To find a robot joint's zero, a fitter screws a probe onto a small holder and presses a sliding pin against the next link. That link carries a button with a conical notch, 1.5 mm deep and 3 mm wide at its mouth; the notch marks zero. Design the sliding pin.

All depths count from the holder's outer end face. The holder has an 8 mm bore down to 20, then a 5 mm hole to its inner end at 27. The button's top passes at 33, the notch's floor lies at 34.5. At rest the pin must clear the button. A return spring, 6 mm inside, 7 outside and 18 long when free, stands on the bore's floor. When the probe is off, a cap covers the end, with 7 mm of room in front of the face. The pin must not fall out either way. Forces are a few newtons; the place may be damp. Five per robot, 2,000 a year.

Everything here is round and small, so the pin is turned in one piece from 303, which machines freely and does not rust in damp air.

It is 38 mm long. A 4.95 mm stem runs in the 5 mm hole and a 7.95 mm guide, 10 mm long, in the 8 mm bore; together they keep it straight. The shoulder between them rests on the spring, which is held at 14 mm and so is preloaded by 4.

At rest the tip stands at 32, 1 mm clear of the button. It tapers over 3 mm to a 0.5 mm flat, slim enough to drop into the notch. A 10 mm head, 2 thick, stops the pin after 4 mm of travel, later than the notch does. The head stands 6 mm out at rest, inside the cap's 7. A groove 3.2 mm in diameter takes an E-clip under the holder's inner end and stops the pin the other way.

CAD program (build123d, mm):

```python
"""Feeler. z points out of the holder, whose outer end face lies at z = 14; a depth counted from that face is 14 - z."""

from collections import namedtuple
from build123d import *

Stud = namedtuple("Stud", "d high m long pitch", defaults=(None,))  # a round body on a thread
Ring = namedtuple("Ring", "bore d wide")
CARTRIDGE = Stud(16, 6, 12, 13, 1)
CARTRIDGE_NOSE = Stud(12, 0, 12, 8, 1)
CARTRIDGE_ROOM = (8, 20)
FEELER_D, FEELER_TIP, FEELER_HEAD, FEELER_TRAVEL, FEELER_PLAY, E_CLIP = 5, 5, (10, 2), 4, 0.05, Ring(3.2, 7, 0.6)
FEELER_SPRING = Ring(6, 7, 14)
CUT = Mode.SUBTRACT
MIDDLE = ((0, 0),)


def top(x=0, y=0, z=0):
    return Plane((x, y, z), (1, 0, 0), (0, 0, 1))


def disc(plane, d, start, end, spots=MIDDLE, mode=Mode.ADD, bore=0):
    with BuildSketch(plane.offset(start)) as sketch:
        with Locations(*spots):
            Circle(d / 2)
            if bore:
                Circle(bore / 2, mode=CUT)
    return extrude(sketch.sketch, end - start, dir=plane.z_dir, mode=mode)


def turned(plane, profile, mode=Mode.ADD):
    """Revolves a half section of (radius, height) or (radius, height, corner radius) about the plane's normal."""
    with BuildSketch(Plane(plane.origin, plane.x_dir, -plane.y_dir)) as sketch:
        Polygon(*[p[:2] for p in profile], align=None)
        for r, z, corner in (p for p in profile if len(p) == 3):
            fillet(sketch.vertices().sort_by_distance((r, z, 0))[0], corner)
    return revolve(sketch.sketch, Axis(plane.origin, plane.z_dir), mode=mode)


CARTRIDGE_TOP = CARTRIDGE.high + CARTRIDGE_NOSE.long
SPRING_Z = CARTRIDGE_TOP - CARTRIDGE_ROOM[1]
CLIP_GROOVE = (-CARTRIDGE.long - E_CLIP.wide, -CARTRIDGE.long + 0.05)


def feeler_profile():
    stem, guide, head = (FEELER_D - FEELER_PLAY) / 2, (CARTRIDGE_ROOM[0] - FEELER_PLAY) / 2, FEELER_HEAD[0] / 2
    tip, seat, neck = -CARTRIDGE.long - FEELER_TIP, SPRING_Z + FEELER_SPRING.wide, CARTRIDGE_TOP + FEELER_TRAVEL
    return [(0, tip), (0.25, tip), (stem, tip + 3), (stem, seat), (guide, seat), (guide, neck), (head, neck), (head, neck + FEELER_HEAD[1]), (0, neck + FEELER_HEAD[1])]


with BuildPart() as feeler:
    turned(top(), feeler_profile())
    disc(top(), E_CLIP.d, *CLIP_GROOVE, mode=CUT, bore=E_CLIP.bore)

result = feeler.part
```
